A milling vise turns by hand on this base, which is bolted to the machine's table. Sizes are in mm, heights from the table, radii from the pivot; 1,000 a year.

- Vise: flat seat out to radius 113, at most 50 high; index mark there, read to 1 degree. Nothing around it may stand higher.
- Two captive nuts circle at radius 95.5, each pulling up 35 kN: head 28 wide, 10 high, 45 long; neck 16.5 wide; 20 high overall.
- An M48 x 1.5 plug closes their way in: collar 53 x 2, then 9.5 to its top.
- Pivot: press-fit shank 20.03 x 30, shoulder 24.98; its tip, 16 above the shoulder, stands 12 above the seat. Side load 5 kN.
- Two alignment keys, 17.99 x 20, sunk 5; M6 screws reach 12.5 deeper.
- M16 table studs, washers of 30, 60 kN each.
- Coolant drains to the table.

The shape combines a round hub, a hidden circular slot and low ears, which suits a sand casting with one ring core. GJL-300 machines well and takes the squeeze of the nuts.

The seat is 42 mm high, as two ground rings beside a 17.5 mm mouth. The lips are 14 mm thick, and each nut overlaps them by 5.25 mm a side, about 400 mm2, so 35 kN gives 87 MPa. Their faces are turned flat with 2 mm root radii; the floor stays as cast.

The nuts' window goes through the floor, because an opening from above would cut both rings. A boss lifts the pivot's seat to 38 mm, and the bore runs through so that the pin can be driven out.

The ears are only 19 mm thick, which keeps stud and nut below the seat. Their 20 mm slots stand 288 mm apart, where a washer just clears the hub. A 45 degree bevel carries 360 ticks and sheds coolant into two open-ended gutters.

The part in build123d (millimetres):

```python
"""Body."""

from math import cos, radians, sin, tan
from build123d import *

LENGTH, WIDTH, HEIGHT = 320, 300, 42  # LENGTH: the circle of the round ends, whose tips the ear slots take away
FLANGE_H, FLANK_ANGLE = 19, 45
DRAFT, FILLET_R, EDGE_R = 2, 3, 1.5
EAR_SLOT_W, EAR_SPACING = 20, 288  # milled, for M16 table bolts with washers of 30
GUTTER_R, GUTTER_W, GUTTER_FLOOR_W, GUTTER_Z = 138, 16, 9, 10
SCALE_R, BEVEL = 127, 14
RECESS_R, RECESS_FLOOR_R, RECESS_Z = 74, 68.5, 34
BOSS_FOOT_R, BOSS_TOP_R, BOSS_Z = 35, 29.5, 39
SEAT_D, SEAT_Z = 28, 38
BORE_D, BORE_CHAMFER = 20, 1  # honed to H6, through so that the pin can be driven out
SLOT_R, MOUTH_W, MOUTH_CHAMFER, LIP_H = 95.5, 17.5, 0.5, 14
UNDERCUT_W, UNDERCUT_H, SLOT_DEPTH = 34, 13, 30  # cored, and left as cast
SKIM_W, SKIM_H, ROOT_R = 33, 8, 2  # turned under the lips, with round roots
WINDOW_AT, WINDOW_DEPTH, WINDOW_TAP_DEPTH = 128, 17, 14
PLUG_THREAD = 48
PLUG_PITCH = 1.5
COLLAR_SEAT_D = 54
COLLAR_SEAT_Z = 2.5
RAMP_H, RAMP_ANGLE = 1, 15  # on plug and floor, so that a nut meets no step where the floor is cast high or low
TICK_LENGTHS = (10, 6, 6, 6, 6, 7.5, 6, 6, 6, 6)
TICK_W, TICK_DEPTH = 0.6, 0.3
ZERO_AT, ZERO_LENGTH = 20, 16  # the two zeros lie off the line of the ears; their ticks run on in place of the numeral
KEY_SPACING, KEYWAY_W, KEYWAY_L, KEYWAY_DEPTH = 237, 18, 21, 5  # H7
KEY_CORNER_R = 3.5
SCREW_D = 6
SCREW_PITCH = 1
TAP_DEPTH, TAP_HOLE_DEPTH = 15, 18
RING_R = SCALE_R - BEVEL
SCALE_Z, LIP_Z, FLOOR_Z = HEIGHT - BEVEL, HEIGHT - LIP_H, HEIGHT - SLOT_DEPTH
WINDOW_XY = (SLOT_R * cos(radians(WINDOW_AT)), SLOT_R * sin(radians(WINDOW_AT)))
WINDOW_D = PLUG_THREAD - PLUG_PITCH
KEY_XS = (KEY_SPACING / 2, -KEY_SPACING / 2)
BEVEL_PLANE = Plane((RING_R, 0, HEIGHT), x_dir=(0, 1, 0), z_dir=(1, 0, -1))  # z runs down the bevel
ON_BASE = (Align.CENTER, Align.CENTER, Align.MIN)


def neck_r(z):
    """Radius of the drafted wall under the scale."""
    return SCALE_R + (SCALE_Z - z) * tan(radians(DRAFT))


def side_line(r):
    """An arc round the +y side that runs out straight along both flanks to the x axis."""
    run = r * tan(radians(FLANK_ANGLE))
    with BuildLine() as line:
        arc = CenterArc((0, 0), r, FLANK_ANGLE, 180 - 2 * FLANK_ANGLE)
        Line(arc @ 0 - (arc % 0) * run, arc @ 0)
        Line(arc @ 1, arc @ 1 + (arc % 1) * run)
    return line.wire()


def undercut():
    """The cored room under the lips, whose floor dips toward the window."""
    with BuildPart() as room:
        with BuildSketch(Plane.XZ):
            with Locations((SLOT_R, FLOOR_Z)):
                RectangleRounded(UNDERCUT_W, UNDERCUT_H, FILLET_R, align=(Align.CENTER, Align.MIN))
        ring = revolve()
        with Locations((*WINDOW_XY, FLOOR_Z - RAMP_H)):
            spread = UNDERCUT_H / 2 / tan(radians(RAMP_ANGLE))
            dip = Cone(PLUG_THREAD / 2, PLUG_THREAD / 2 + spread, UNDERCUT_H / 2, align=ON_BASE, mode=Mode.PRIVATE)
        add(dip & Pos(0, 0, -RAMP_H) * ring)
    return room.part


def tick(length):
    """The V groove of one tick, from the edge of the outer ring down the bevel."""
    with BuildPart() as groove:
        with BuildSketch(BEVEL_PLANE.offset(-1)):
            Polygon((0, -TICK_DEPTH), (TICK_W, TICK_DEPTH), (-TICK_W, TICK_DEPTH), align=None)
        extrude(amount=length + 1)
    return groove.part


def body_blank():
    """The outer shape of the body, which the casting pattern shares."""
    side, gutter_line = side_line(WIDTH / 2), side_line(GUTTER_R)
    with BuildPart() as blank:
        # Flange with round ends
        with BuildSketch() as outline:
            with BuildLine():
                add(side)
                mirror(about=Plane.XZ)
            make_face()
            Circle(LENGTH / 2, mode=Mode.INTERSECT)
            fillet([v for v in outline.vertices() if Vector(v).length > LENGTH / 2 - 1 and abs(v.Y) > 1], FILLET_R)
        extrude(amount=FLANGE_H, taper=DRAFT)  # its lower edge is broken by hand and drawn sharp

        # Coolant gutters, open at both ends
        with BuildSketch(Plane.YZ) as section:
            floor, mouth = GUTTER_FLOOR_W / 2, GUTTER_W / 2
            with Locations((GUTTER_R, 0)):
                Polygon((-floor, GUTTER_Z), (floor, GUTTER_Z), (mouth, FLANGE_H), (-mouth, FLANGE_H), align=None)
            fillet(section.vertices().group_by(Axis.Y)[0], FILLET_R)
        gutter = sweep(path=gutter_line, mode=Mode.SUBTRACT)
        mirror(gutter, Plane.XZ, mode=Mode.SUBTRACT)
        fillet(blank.edges().group_by(Axis.Z)[-1], EDGE_R)

        # Hub
        with BuildSketch(Plane.XZ) as section:
            Polygon(
                (0, FLANGE_H), (neck_r(FLANGE_H), FLANGE_H), (SCALE_R, SCALE_Z), (RING_R, HEIGHT),
                (RECESS_R, HEIGHT), (RECESS_FLOOR_R, RECESS_Z),
                (BOSS_FOOT_R, RECESS_Z), (BOSS_TOP_R, BOSS_Z), (0, BOSS_Z),
                align=None,
            )
            fillet(section.vertices().filter_by_position(Axis.Y, RECESS_Z - 1, RECESS_Z + 1), FILLET_R)
        revolve()
        neck_foot = blank.edges().sort_by_distance((0, neck_r(FLANGE_H), FLANGE_H))[0]
        fillet(neck_foot, EDGE_R)
    return blank.part


blank, room, zero, ticks = body_blank(), undercut(), tick(ZERO_LENGTH), [tick(length) for length in TICK_LENGTHS]
with BuildPart() as body:
    add(blank)

    # Open bolt slots
    with BuildSketch():
        with GridLocations(LENGTH, 0, 2, 1):
            SlotCenterToCenter(LENGTH - EAR_SPACING, EAR_SLOT_W)
    extrude(amount=FLANGE_H, mode=Mode.SUBTRACT)

    # Circular T-slot
    add(room, mode=Mode.SUBTRACT)
    with BuildSketch(Plane.XZ):
        with Locations((SLOT_R, LIP_Z)):
            RectangleRounded(SKIM_W, SKIM_H, ROOT_R, align=(Align.CENTER, Align.MAX))
            Rectangle(MOUTH_W, LIP_H, align=(Align.CENTER, Align.MIN))
    revolve(mode=Mode.SUBTRACT)
    chamfer(body.edges().sort_by_distance((0, SLOT_R, HEIGHT))[:2], MOUTH_CHAMFER)

    # Tapped window
    with Locations(WINDOW_XY):
        for d, depth in ((COLLAR_SEAT_D, COLLAR_SEAT_Z), (PLUG_THREAD, WINDOW_TAP_DEPTH), (WINDOW_D, WINDOW_DEPTH)):
            Cylinder(d / 2, depth, align=ON_BASE, mode=Mode.SUBTRACT)

    # Seat and bore of the pin
    with Locations((0, 0, BOSS_Z)):
        Hole(SEAT_D / 2, BOSS_Z - SEAT_Z)
    with Locations((0, 0, SEAT_Z)):
        CounterSinkHole(BORE_D / 2, BORE_D / 2 + BORE_CHAMFER, counter_sink_angle=90)

    # Keyways and their tapped holes
    with BuildSketch():
        with GridLocations(KEY_SPACING, 0, 2, 1):
            RectangleRounded(KEYWAY_L, KEYWAY_W, KEY_CORNER_R)
    extrude(amount=KEYWAY_DEPTH, mode=Mode.SUBTRACT)
    with Locations(*[(x, 0, KEYWAY_DEPTH) for x in KEY_XS]):
        Cylinder(SCREW_D / 2, TAP_DEPTH, align=ON_BASE, mode=Mode.SUBTRACT)
        Cylinder((SCREW_D - SCREW_PITCH) / 2, TAP_HOLE_DEPTH, align=ON_BASE, mode=Mode.SUBTRACT)

    # Scale
    for degree, groove in enumerate(ticks):
        with PolarLocations(0, 360 // len(ticks), start_angle=degree):
            add(groove, mode=Mode.SUBTRACT)
    with PolarLocations(0, 2, start_angle=ZERO_AT):
        add(zero, mode=Mode.SUBTRACT)

result = body.part
```
